Visitors hold a card against a small window in a kiosk's steel front, and a contactless reader (13.56 MHz) behind it must read the card without being seen. The window fills a trapezoidal opening 63 mm high, 127.5 wide at the top and 76.7 at the foot, with corners of R8.5, and rests on a rim 1.2 behind the outer face that leaves 54 mm of its height unsupported; the reader's face is 2.2 behind that rim's front. It takes a press of 50 N at 10 to 35 °C, and 300 are needed a year.

Steel would screen the reader, so the window is plastic: opaque pale grey acrylic, which hides what is behind it. It is laser cut from 2 mm sheet as a plain trapezoid, 62 high with corners of R8.

Taken as a strip 54 wide over the 54 mm span, a 50 N press gives 50 x 54 / 4 / 36 = 19 MPa, and acrylic stands about 70. The sag is about 1.5 mm, so the window stays clear of the reader.

The gap to the steel is 0.5 mm all round. The widest edge grows by about 0.13 mm from 20 to 35 °C, so most of the gap is left for cutting and placing. At 2 mm the window stands 0.8 proud of the front, and a card lies against it and not on the steel edge.

CAD program (CadQuery, mm):

```python
"""Reader window."""

import cadquery as cq

THIN_ACRYLIC = 2
READER_CORNERS = [(38, -31, 8), (63, 31, 8)]

# All corners of a symmetric outline, given its right half from the bottom up.
right = [(x, y) for x, y, radius in READER_CORNERS]
left = [(-x, y) for x, y in reversed(right)]
corner_radius = READER_CORNERS[0][2]

window = (
    cq.Workplane("XY")
    .polyline(right + left)
    .close()
    .extrude(THIN_ACRYLIC)
    .edges("|Z")
    .fillet(corner_radius)
)

result = window
```
